In a robot's forearm drive, a hypoid ring gear is bolted to a hollow spindle. How deep the gear meshes depends on the sum of several machined lengths, so each unit is measured and the difference is made up between gear and spindle.

Requirements:
- The spindle has a flat shoulder, 99 mm outside, round a 72 mm pilot that also centres the gear.
- Eight M6 screws at 45° steps on an 86 mm circle pass through to the spindle, each tightened to 12 kN.
- The gap to fill is between 0.7 and 1.3 mm, and must be met within 0.005 mm.
- The joint carries 200 N m at peak by friction.
- It runs in oil.
- 200 a year.

A stack of loose foils could not hold 0.005 mm and would give under load. One solid ring, ground on both faces to the measured gap, does both jobs. It is drawn at 1.0 mm, the middle of the range, and cut from thicker strip so that there is something to grind.

Hard spring steel keeps its thickness under the screws. The outline follows the shoulder: 99 mm outside and 72.4 mm inside, so the pilot centres the gear and never the shim. The eight holes are 6.6 mm and leave at least 3.2 mm of metal to either edge.

All screws together press with 96 kN on about 3,300 mm², or 29 N/mm². With a friction of 0.1 at 43 mm radius that holds 410 N m, twice the peak. Laser cutting suits a flat ring in hard strip and needs no tool.

The part in OpenSCAD (millimetres):

```openscad
// J4 ring shim.

$fn = 192;

FITTED = 1;
CLEAR_6 = 6.6;

J4_RING_BORE = 72;
J4_RING_SCREWS = 8;
J4_RING_SCREW_CIRCLE = 86;
J4_RING_ACROSS = 99;

// Spots on a bolt circle.
module circle_of(count, across) {
    for (k = [0 : count - 1])
        rotate(k * 360 / count)
            translate([across / 2, 0])
                children();
}

linear_extrude(height = FITTED)
    difference() {
        circle(d = J4_RING_ACROSS);
        circle(d = J4_RING_BORE + 0.4);
        circle_of(J4_RING_SCREWS, J4_RING_SCREW_CIRCLE)
            circle(d = CLEAR_6);
    }
```
